A six-axis robot stands on this piece, which ties it to a concrete floor and lets it be taken off and put back in the same place. Datum: the middle of the robot's foot, x from back to front.

1. Floor: four M16 anchors at x ±303, y ±178 mm, standing 55 mm proud. Each also takes a 3 mm washer and a 14.8 mm nut.
2. Foot: 460 × 488 mm (x × y), held by four M20 screws at x ±183, y ±210. They reach 22 mm below the foot and must not touch the concrete.
3. Two locating pins with 10 mm shanks, pressed in 20 mm deep, at (212, 192) and (−212, −192).
4. Tilting moment: up to 7 kNm, in any direction.
5. Footprint: at most 750 × 600 mm. Coolant drips on it.
6. 1,500 a year.

The anchors leave room for at most 55 − 17.8 = 37 mm of thickness, and the M20 screws need more than 22. I take 25 mm of S235: the screws get 22 mm of thread and end 3 mm above the concrete. At 7 kNm toward a corner, the worst direction, one screw pulls about 7,000 / 0.557 = 12.6 kN.

The outline is 650 × 512 mm, which leaves 13 mm of metal between an anchor's hole and the end edge. Each corner is cut off by 92 × 72 mm. That saves 2.6 kg in all, and the foot's corners still rest on the plate.

The outline is plasma-cut, as no edge locates anything. What does locate is drilled afterwards: 17.5 mm holes for the anchors, M20 threads, and two reamed 10 mm holes for the pins. Paint protects it from coolant.

The part in CadQuery (millimetres):

```python
"""Floor plate."""

import cadquery as cq

CLEAR = {16: 17.5}


def four(x, y):
    return [(x, y), (-x, y), (-x, -y), (x, -y)]


PLATE_X, PLATE_Y, PLATE_THICK, PLATE_CUT_X, PLATE_CUT_Y = 325, 256, 25, 92, 72
ANCHORS, FOOT_BOLTS, FOOT_PINS = four(303, 178), four(183, 210), [(-212, -192), (212, 192)]
PIN_SEAT = 10
FLOOR_PLATE = [
    (sx * x, sy * y)
    for sx, sy in four(1, 1)
    for x, y in [(PLATE_X, PLATE_Y - PLATE_CUT_Y), (PLATE_X - PLATE_CUT_X, PLATE_Y)][::sx * sy]
]

result = (
    cq.Workplane("XY")
    .polyline(FLOOR_PLATE)
    .close()
    .extrude(PLATE_THICK)
    .faces(">Z")
    .workplane(origin=(0, 0, PLATE_THICK))
    .tag("plate_top")
    .pushPoints(ANCHORS)
    .hole(CLEAR[16])
    .workplaneFromTagged("plate_top")
    .pushPoints(FOOT_BOLTS)
    .hole(20)
    .workplaneFromTagged("plate_top")
    .pushPoints(FOOT_PINS)
    .hole(PIN_SEAT)
)
```
